A 9 kg camera head on a lunar rover's mast nods ±75°, and this neck carries it on the tilt drive. Datum is the point where the tilt axis crosses the mast's centre line. The drive's hub faces it 44 mm to one side: 29.95 mm spigot, 3 mm long, and, 11 mm behind its face, eight M4 threads on a 46 mm circle, whose screws must go in from the neck's side. The drive's fixed nose, 95 mm across, starts 45.5 mm out, and the fixed housing round it 54 mm out. Screw heads lie 60 mm below the axis. Over them the drive's own cables cross, and come within 54.8 mm of the datum. The head's base plate rests 117 mm above it, on four M5 screws on a 92 mm circle, with a 60 mm cable opening.

A power cable and a coax come out of the hub's centre and go up into the head. The head's mass centre lies 0.2 m above the axis. One a year, in dust and vacuum.

The load is small: 9 kg x 9.81 x 0.2 m = 18 N m even on Earth. Room decides the shape. The lower end is a ball of 52 mm radius centred on the tilt axis, so it keeps 8 mm from the screw heads and 2.8 mm from the cables over them at every angle. The 104 mm body above it passes the fixed housing with 2 mm to spare.

A flat milled 44 mm from the centre seats on the hub. It ends 50 mm above the axis, so the step there swings round the drive's fixed nose with 2.5 mm to spare. Opposite it, a 56 mm bore runs through to leave a 9 mm wall behind the flat. The M4 heads span 53 mm, so all eight screws and their key go in that way. A silicone plug then shuts the bore against the dust. The wall has a 30 mm bore for the hub's spigot and the cables.

From there a 60 mm bore leads the cables up, widening to 80 mm about halfway up. The remaining 12 mm rim holds the four M5 threads, 14 mm deep. I turn it from 6061 bar, then mill the flat and side bores.

The part in CadQuery (millimetres):

```python
"""Head stem."""

import math
import cadquery as cq

PITCH = {3: 0.5, 4: 0.7, 5: 0.8, 6: 1, 8: 1.25, 10: 1.5}
CLEARANCE = {3: 3.4, 4: 4.5, 5: 5.5, 6: 6.6, 8: 9, 10: 11}
LEAD = 0.5  # lead-in chamfer
EDGE_BREAK = 0.3  # the lead-in of a milled bore

# the small actuator's output
OUT_PCD, OUT_THREADS, OUT_M = 46, 8, 4
LINK_WALL = 9  # under the heads of the output screws

PILOT_D = 30
TILT_Z = 2661
STEM_D, STEM_BORE, STEM_FLAT, STEM_FLAT_TO, STEM_ACCESS, STEM_PCD = 104, 80, 44, 50, 56, 92
HEAD_Z = 2778
STEM_H = HEAD_Z - TILT_Z


def head_stem_section():
    """The half section of the turned piece."""
    r, bore_r = STEM_D / 2, STEM_BORE / 2
    return (
        cq.Workplane("XZ")
        .moveTo(0, -r)
        .threePointArc((r * math.sqrt(0.5), -r * math.sqrt(0.5)), (r, 0))
        .lineTo(r, STEM_H - LEAD)
        .lineTo(r - LEAD, STEM_H)
        .lineTo(bore_r + LEAD, STEM_H)
        .lineTo(bore_r, STEM_H - LEAD)
        .lineTo(bore_r, 58)
        .lineTo(bore_r - 10, 48)
        .lineTo(bore_r - 10, -10)
        .lineTo(0, -10)
        .close()
    )


def make_head_stem():
    stem = head_stem_section().revolve(360, (0, 0), (0, 1))

    # flat for the actuator's output
    flat = cq.Workplane("XY", origin=(STEM_FLAT, 0, STEM_FLAT_TO - 2 * STEM_D)).box(
        STEM_D, STEM_D, 2 * STEM_D, centered=(False, True, False)
    )
    stem = stem.cut(flat)

    # access to the output screws, from the far side
    access = (
        cq.Workplane("YZ", origin=(-STEM_D / 2, 0, 0))
        .circle(STEM_ACCESS / 2)
        .extrude(STEM_D / 2 + STEM_FLAT - LINK_WALL)
    )
    stem = stem.cut(access)

    # output screws, and the pilot bore with its lead-in
    face = cq.Workplane("YZ", origin=(STEM_FLAT, 0, 0))
    stem = (
        stem.copyWorkplane(face)
        .polarArray(OUT_PCD / 2, 0, 360, OUT_THREADS)
        .hole(CLEARANCE[OUT_M], LINK_WALL)
    )
    stem = (
        stem.copyWorkplane(face)
        .pushPoints([(0, 0)])
        .cskHole(PILOT_D, PILOT_D + 2 * EDGE_BREAK, 90, depth=LINK_WALL)
    )

    # blind threads in the top, drilled three pitches deeper
    return (
        stem.copyWorkplane(cq.Workplane("XY", origin=(0, 0, STEM_H)))
        .polarArray(STEM_PCD / 2, 45, 360, 4)
        .cboreHole(5 - PITCH[5], 5, 14, depth=14 + 3 * PITCH[5])
    )


result = make_head_stem()
```
